A small underwater thruster needs a cover for its motor that keeps out water at 50 m, passes 70 W of heat to the sea and takes a 150 N knock. Measured from its mouth, it goes over a 42.3 mm spigot carrying two O-rings, 43 mm across when free, in the first 6 mm, then screws onto an M42 x 1 male thread between 8.3 and 13.3 mm; the body ahead of it is 46 mm across. The motor housing inside is 40.8 mm in diameter, rounds off from 60.6 mm and ends in a flat face at 77.3 mm, 23.4 mm across, which the cover must press on to clamp the motor. We need 1,000 a year.

Heat, seawater and a fine thread point to anodised 6061-T6, bored and threaded from bar and then domed outside. The outside is 46 mm, flush with the body ahead. The bore is 41 mm, which leaves only 0.1 mm round the motor housing for heat paste.

The sealing land is 42.4 mm, so the wall there is 1.8 mm; at 0.5 MPa its hoop stress is 0.5 × 23 / 1.8 = 6 MPa. A 20 degree lead-in opens the mouth to 43.3 mm, wider than the free O-rings, so it squeezes them without cutting. The thread lies deeper than the land and never reaches the rings.

Inside the dome a flat floor meets the housing's end face. The shell stops there, not at its mouth, so tightening it clamps the motor.

The model, in build123d:

```python
"""Pod shell. The mouth is x = 0."""

import math
from collections import namedtuple
from build123d import *

length = 158
edge_break = 0.2
lead_in = 0.5
Thread = namedtuple("Thread", "d pitch")
pod_d = 46
seam_x = 74.5
seam_gap = 0.15  # the shell screws home on the motor housing, and so clamps it to the body ahead
shell_x, dome_x = seam_x + seam_gap, length - pod_d / 2
shell_bore, shell_dome_x, dome_drill_d, dome_drill_x = 41, 135.5, 21, 153
land_bore = 42.4
ring_lead_l, ring_lead_angle = 1.2, 20
pod_thread = Thread(42, 1)
pod_thread_x = 83
shell_relief_x, shell_relief_w = 88.5, 2
bell_end_x = 152
P = namedtuple("P", "x d chamfer arc", defaults=(0, 0))


def chamfered(corners):
    """The outline with each chamfer as two plain corners."""
    out = []
    for k, p in enumerate(corners):
        if not p.chamfer:
            out.append(p)
            continue
        for q in (corners[k - 1], corners[(k + 1) % len(corners)]):
            share = p.chamfer / math.hypot(q.x - p.x, (q.d - p.d) / 2)
            out.append(P(p.x + share * (q.x - p.x), p.d + share * (q.d - p.d)))
    return out


def half_section(corners, datum=0, plane=Plane.XY):
    """The sketch of a turned piece, with the station `datum` at its origin."""
    points = chamfered(corners)
    with BuildSketch(plane) as sketch:
        with BuildLine():
            for a, b in zip(points, points[1:] + points[:1]):
                ends = (a.x - datum, a.d / 2), (b.x - datum, b.d / 2)
                if b.arc:
                    RadiusArc(*ends, b.arc if b.x > a.x else -b.arc)
                else:
                    Line(*ends)
        make_face()
    return sketch.sketch


def ring_section(x, width, outer_d, inner_d, datum=0, plane=Plane.XY):
    """The sketch of a plain ring or groove."""
    return half_section([P(x, inner_d), P(x, outer_d), P(x + width, outer_d), P(x + width, inner_d)], datum, plane)


shell_floor_d = math.sqrt(shell_bore**2 - 4 * (bell_end_x - shell_dome_x) ** 2)
SHELL_OUTSIDE = [P(shell_x, pod_d, edge_break), P(dome_x, pod_d), P(length, 0, arc=pod_d / 2)]
SHELL_BORE = [
    P(dome_drill_x, 0), P(dome_drill_x, dome_drill_d), P(bell_end_x, dome_drill_d), P(bell_end_x, shell_floor_d),
    P(shell_dome_x, shell_bore, arc=shell_bore / 2), P(shell_relief_x, shell_bore), P(shell_relief_x, pod_thread.d), P(pod_thread_x, pod_thread.d),
    P(pod_thread_x - lead_in, land_bore), P(shell_x + ring_lead_l, land_bore),
    P(shell_x, land_bore + 2 * ring_lead_l * math.tan(math.radians(ring_lead_angle))),
]

with BuildPart() as shell:
    revolve(half_section(SHELL_OUTSIDE + SHELL_BORE, shell_x), Axis.X)
    revolve(ring_section(shell_relief_x, shell_relief_w, land_bore, dome_drill_d, shell_x), Axis.X, mode=Mode.SUBTRACT)

result = shell.part
```
